Eight shaft ends in a robot's wrist drive each need a disc that clamps a gear hub endwise under an M6 cap screw. I want one disc for all of them.

The hubs have bores of 15 or 19 mm, and the shaft always ends below the hub's face, so the disc bridges the bore. On the 19 mm hubs a 0.5 mm chamfer opens the edge to 20 mm, and a keyway 6 mm wide, reaching 12.3 mm from the axis, runs out through the face. The smallest hub face is 23 mm across, with bevel teeth starting right outside it. At the tightest end there is 5 mm of height under the screw's head.

The screws are tightened to 8 N m. The hubs reverse constantly and must not work loose. Everything runs in grease, next to gears and bearings. That makes 2,400 a year.

At 8 N m an M6 screw pulls with about 8 / (0.2 x 0.006) = 6.7 kN, and the disc has to pass that across an open bore.

A diameter of 22 mm stays inside the 23 mm face and still lands on a ring 1 mm wide around the chamfered 19 mm bore. The keyway takes 6 of the ring's 66 mm², so the pressure there is 6,700 / 60 mm² = 112 MPa, which is harmless.

Bending decides the rest. The load moves out from the screw's head, at a mean radius of 4.2 mm, to the seat at 10.5. Across the middle that gives 6,700 x 6.3 / π = 13,400 N mm. At 3 mm thick the section is 23 mm³, so about 580 MPa. Mild steel would dish and the clamp would go slack; heat-treated 42CrMo4 holds.

The hole is 6.6 mm. The discs are laser-cut from heat-treated plate, so nothing needs hardening afterwards, then tumbled so that no burr gets into the bearings, and blackened.

The model, in build123d:

```python
"""End washer."""

from build123d import *

CLEAR = {3: 3.4, 4: 4.5, 5: 5.5, 6: 6.6, 8: 9, 10: 11, 12: 13.5, 16: 17.5, 20: 22}
WASHER_D, WASHER_T = 22, 3

with BuildPart() as part:
    with BuildSketch():
        Circle(WASHER_D / 2)
        Circle(CLEAR[6] / 2, mode=Mode.SUBTRACT)
    extrude(amount=WASHER_T)

result = part.solid()
```
